Design the small fitting that joins a lamp holder to the end of a brass arm. The arm is a 10 mm tube with 9 mm of M10 × 1 thread at its tip, and is soft soldered in; the flex passes through the tube. The holder has a 1/2 inch × 26 female entry, 9 mm deep, in an end face 15.2 mm across. An M3 set screw bears inwards 3.5 mm from that face to lock it. A push on the shade can put 4.9 N m on the joint, and the fitting is the holder's only earth connection to the arm. It is in plain view. Build rate: 1,200 a year.

Earth has to pass through it and solder has to take, so it is C360 brass, turned from bar in one piece: a 7 mm collar and a 7 mm threaded spigot. The darkening is masked off the contact faces.

The collar is about 14 mm across, just inside the holder's face, with a bead and a cove. Its shoulder gives the holder a bare seat.

Inside, 7.5 mm of M10 thread takes the arm flush with the spigot's end. The first 6.5 mm is a plain 10.2 mm mouth, which hides the end of the arm's thread and gives the solder a gap to fill.

The set screw lands on full thread, clear of the 1.5 mm relief at the shoulder. The wall there is 1.35 mm, and only 0.7 mm at the relief, so both depend on the soldered tube behind them.

The part in CadQuery (millimetres):

```python
"""Adapter, with the collar's arm end at z = 0; the holder's face seats on the shoulder at z = 7."""

import cadquery as cq

RELIEF_W, THREAD_DEPTH = 1.5, 0.65  # thread reliefs: floor width, and depth in pitches
ARM_D = 10
ADAPTER_H, ADAPTER_L = 7, 14
ENTRY_D, ENTRY_P = 12.7, 25.4 / 26  # 1/2 inch x 26 lamp holder entry
MOUTH_D, MOUTH_L = ARM_D + 0.2, 6.5  # plain over the tube, for the solder


def threaded_end(d, pitch, length):
    """A threaded end from its tip at z = 0 to its shoulder, with chamfer and relief."""
    r, root = d / 2, d / 2 - round(THREAD_DEPTH * pitch, 2)
    return [(root, 0), (r, r - root), (r, length - RELIEF_W - (r - root)), (root, length - RELIEF_W), (root, length)]


SPIGOT = [(r, ADAPTER_L - z) for r, z in threaded_end(ENTRY_D, ENTRY_P, ADAPTER_L - ADAPTER_H)[::-1]]

adapter = (
    cq.Workplane("XZ")
    .lineTo(6.7, 0)
    .radiusArc((6.7, 1.6), -1.2)
    .radiusArc((6.9, 5.4), 3.2)
    .lineTo(6.9, ADAPTER_H)
    .polyline(SPIGOT, includeCurrent=True)
    .lineTo(0, ADAPTER_L)
    .close()
    .revolve(360, (0, 0, 0), (0, 1, 0))
)
bore = cq.Workplane("XY").circle(ARM_D / 2).extrude(ADAPTER_L)
mouth = cq.Workplane("XY").circle(MOUTH_D / 2).extrude(MOUTH_L)

result = adapter.cut(bore).cut(mouth)
```
